Design the indexing rotor of a four-stop cam drive. Its axis is vertical, and heights count from the crossing cam's axis. Eight cam followers point outward at height 0, 45° apart, each with a plain 7 × 9 mm stud and seating 23 mm from the rotor's axis. The cam's rib comes within 25 mm of that axis. Two bearings of 40 mm bore and 7 mm width stand at 39 and 124 mm, with a 78 mm spacer sleeve between their inner rings, all clamped by an M39×1 nut from 131 mm up. Inside, two spline nuts, 30 × 50 mm each, fill 31 to 131 mm; an M32×1 gland holds them down. Each nut has a 4 mm keyway at its middle. Their 20 mm shaft passes right through. A collar on it rises to −11 mm. The torque, up to 31 N m, reverses every cycle and may rest on one follower, 28 mm out. Yearly need: 50.

One follower may take 31 / 0.028 = 1,107 N, so the studs need deep, accurate seats. I turn the rotor from heat-treated 42CrMo4. Only the followers touch the cam, so the rotor itself needs no hard case.

The foot is a 48 mm drum, 1 mm clear of the rib. Eight milled flats at 23 mm seat the followers. Their 6.98 mm holes give a press fit and are reamed last, in one holding on the ground bearing seats, because their spacing sets the stops. An M4 hole from below locks each stud. The drum ends at −9 mm, 2 mm above the raised collar.

Above it the sleeve is 40 mm outside and 30 mm inside, ground for bearings and nuts. Two 4 mm slots go right through the 5 mm wall, so the keys can be pressed in from outside after the nuts. Nut and gland threads share the top end, one outside and one inside.

CAD program (CadQuery, mm):

```python
"""Turret."""

from math import cos, hypot, radians, sin
import cadquery as cq

FINE = 1  # pitch of all ring nuts
RELIEF_W = 2  # thread reliefs
EDGE = 0.3
PRESS = 0.02  # interference of pins and bushes
HOUSING_Z = 71
FOLLOWERS = 8
STUD_D = 7
STUD_SEAT = STUD_D - PRESS  # reamed, for the plain ground stud
STUD_SCREW_D = 4
STUD_SCREW_R = 18
TURRET_FLAT = 23  # radius at which the followers seat
NECK_TAIL = -32
THIN_D = 40
THIN_B = 7
THIN_SPAN = 85
THIN_Z = (HOUSING_Z + NECK_TAIL, HOUSING_Z + NECK_TAIL + THIN_SPAN)
TURRET_D, TURRET_FOOT, TURRET_DRUM, TURRET_BORE, SHOULDER_D = 48, -9, 24, 22, 44
TURRET_THREAD, TURRET_TOP = 39, 140
SPLINE_OD = 30
SPLINE_L = 50
SPLINE_KEY = (4, 7, 18, 2.5)
SPLINE_TOP = THIN_Z[1] + THIN_B
SPLINE_Z = (SPLINE_TOP - 1.5 * SPLINE_L, SPLINE_TOP - 0.5 * SPLINE_L)  # middles of the two nuts
GLAND_THREAD = 32


def polar(r, angle):
    return r * cos(radians(angle)), r * sin(radians(angle))


def stepped(start, steps, bore=False):
    """(radius, z) points of a stepped shaft or bore. Each step is (diameter, where it ends, chamfer on its free edges)."""
    way, points = -1 if bore else 1, []
    for k, (d, end, c) in enumerate(steps):
        for z, other, along in ((start, k - 1, 1), (end, k + 1, -1)):
            rise = way * (d - steps[other][0]) / 2 if 0 <= other < len(steps) else c
            size = min(c, rise)
            corner = [(d / 2 - way * size, z), (d / 2, z + along * size)][::along] if size > 0 else [(d / 2, z)]
            points += [p for p in corner if not points or hypot(p[0] - points[-1][0], p[1] - points[-1][1]) > 1e-6]
        start = end
    return points


def outline(start, outside, inside):
    """The half section of a turned piece."""
    return stepped(start, outside) + stepped(start, inside, bore=True)[::-1]


def radial(radius, angle, z=0):
    """A plane at that radius whose normal looks outward."""
    return cq.Plane(origin=(*polar(radius, angle), z), xDir=(0, 0, -1), normal=(*polar(1, angle), 0))


def male_relief(d, end):
    return d - 1.6 * FINE, end, 0


def female_relief(d, end):
    return d + 0.4, end, 0


TURRET_OUTLINE = outline(TURRET_FOOT, [(TURRET_D, TURRET_DRUM, 0.5), (SHOULDER_D, THIN_Z[0], 0.2), (THIN_D, SPLINE_TOP - 0.5, 0.5),
                                       male_relief(TURRET_THREAD, SPLINE_TOP - 0.5 + RELIEF_W), (TURRET_THREAD, TURRET_TOP, 0.6)],
                         [(TURRET_BORE, 0, 0.5), (TURRET_BORE, SPLINE_TOP - 2 * SPLINE_L, 0), (SPLINE_OD, SPLINE_TOP - 0.5, 0.5),
                          female_relief(GLAND_THREAD, SPLINE_TOP - 0.5 + RELIEF_W), (GLAND_THREAD, TURRET_TOP, EDGE)])
FOLLOWER_ANGLES = [(k + 0.5) * 360 / FOLLOWERS for k in range(FOLLOWERS)]
STUD_SEAT_L = TURRET_FLAT - TURRET_BORE / 2 + 1
STUD_SCREWS = [polar(STUD_SCREW_R, a) for a in FOLLOWER_ANGLES]

turret = cq.Workplane("XZ").polyline(TURRET_OUTLINE).close().revolve(360, (0, 0, 0), (0, 1, 0))

for a in FOLLOWER_ANGLES:
    seat = cq.Workplane(radial(TURRET_FLAT, a))
    turret = (
        turret.cut(seat.box(-2 * TURRET_FOOT, 18, 3, centered=(True, True, False)))
        .copyWorkplane(seat)
        .pushPoints([(0, 0)])
        .cskHole(STUD_SEAT, STUD_SEAT + 2 * EDGE, 90, STUD_SEAT_L)
    )

screw_holes = (
    cq.Workplane("XY", origin=(0, 0, TURRET_FOOT))
    .pushPoints(STUD_SCREWS)
    .circle(STUD_SCREW_D / 2)
    .extrude(-TURRET_FOOT)
)

# the keys of the spline nuts go in from outside
keyways = (
    cq.Workplane(cq.Plane(origin=(SPLINE_OD / 2 - SPLINE_KEY[3], 0, 0), xDir=(0, 0, 1), normal=(1, 0, 0)))
    .pushPoints([(z, 0) for z in SPLINE_Z])
    .slot2D(SPLINE_KEY[2], SPLINE_KEY[0])
    .extrude(THIN_D / 4)
)

result = turret.cut(screw_holes).cut(keyways)
```
